- Joins a servo motor to a reducer on one axis and closes the grease space between them. Two per robot, 800 a year.
- Motor: 80 mm square, pilot Ø70 × 3, four screws M5 × 16 through an 8 mm flange on Ø90, at 45°. An O-ring in its face lies just outside the pilot.
- Reducer back: recess Ø80 × 2, four M4 threads 9 mm deep on Ø95, at 18° counterclockwise seen from the motor. An O-ring groove in that face runs from Ø83 to Ø87.2.
- The reducer's input hub, Ø34, turns at up to 4,800 rpm and stands 10 mm out of that back face.
- The joined drive slides into a Ø108 bore.
- The motor weighs 3 kg, may lie level, and gives about 7 N m at peak.
- Grease inside, polishing dust outside.

The thickness follows from what meets inside: 10 mm of hub, 1 mm of running gap and 3 mm of motor pilot make 14 mm. Any thinner, and the pilot closes in on the turning hub.

Everything that centres is round, so the part is turned from 6061 bar in two chuckings, then drilled. A 1 mm spigot enters the reducer's Ø80 recess, and a Ø70 recess takes the motor's pilot. The Ø40 bore clears the hub by 3 mm all round. Ø106 outside slides into the Ø108 bore.

The M5 holes are blind. Their inner edge lies 42.5 mm from the axis, and the reducer's O-ring groove reaches 43.6, so a through thread would cut the sealing face. At 9.5 mm deep they take the screws' 8 mm.

The M4 heads sit in wells 8 mm deep. These begin 41 mm from the middle, just outside the motor's 80 mm square, so a driver reaches them past the motor.

CAD program (CadQuery, mm):

```python
"""Motor adapter."""

import math
import cadquery as cq

PITCH = {2: 0.4, 2.5: 0.45, 3: 0.5, 4: 0.7, 5: 0.8, 6: 1, 8: 1.25, 10: 1.5, 12: 1.5}  # coarse, but for M12 x 1.5
CLEAR = {2: 2.4, 2.5: 2.9, 3: 3.4, 4: 4.5, 5: 5.5, 6: 6.6, 8: 9, 10: 11}
LEAD_IN = 0.5
FIT = 0.03  # comes off every pilot


def polar(r, angle):
    return r * math.cos(math.radians(angle)), r * math.sin(math.radians(angle))


def ring(pcd, count, start=0):
    return [polar(pcd / 2, start + 360 * k / count) for k in range(count)]


def pilot_depth(d, depth):
    return depth + 3 * PITCH[d]


SERVO_80_PILOT = 70
SERVO_80_PCD = 90
ADAPTER_SPOTS = ring(95, 4, -18)  # the reducer's M4 threads, seen from the reducer's side; ADAPTER_SCREWS mirrors them to the motor's
ADAPTER_D = 106
ADAPTER_T = 14
ADAPTER_PILOT = 80
ADAPTER_BORE = 40
ADAPTER_SCREWS = [(u, -v) for u, v in ADAPTER_SPOTS]
ADAPTER_PROFILE = [(ADAPTER_BORE / 2, -1), ((ADAPTER_PILOT - FIT) / 2 - 0.3, -1), ((ADAPTER_PILOT - FIT) / 2, -0.7), ((ADAPTER_PILOT - FIT) / 2, 0), (ADAPTER_D / 2 - LEAD_IN, 0), (ADAPTER_D / 2, LEAD_IN),
                   (ADAPTER_D / 2, ADAPTER_T - LEAD_IN), (ADAPTER_D / 2 - LEAD_IN, ADAPTER_T), (SERVO_80_PILOT / 2 + 0.3, ADAPTER_T), (SERVO_80_PILOT / 2, ADAPTER_T - 0.3),
                   (SERVO_80_PILOT / 2, ADAPTER_T - 4), (ADAPTER_BORE / 2, ADAPTER_T - 4)]

part = cq.Workplane("XZ").polyline(ADAPTER_PROFILE).close().revolve(360, (0, 0, 0), (0, 1, 0))

# motor
part = (
    part.faces(">Z").workplane(origin=(0, 0, ADAPTER_T))
    .pushPoints(ring(SERVO_80_PCD, 4, 45))
    .cboreHole(5 - PITCH[5], 5, 9.5, depth=pilot_depth(5, 9.5))  # blind: the O-ring seals on the face behind them
)

# unit, with its heads
part = (
    part.faces(">Z").workplane(origin=(0, 0, ADAPTER_T))
    .pushPoints(ADAPTER_SCREWS)
    .cboreHole(CLEAR[4], 8, 8)
)

result = part
```
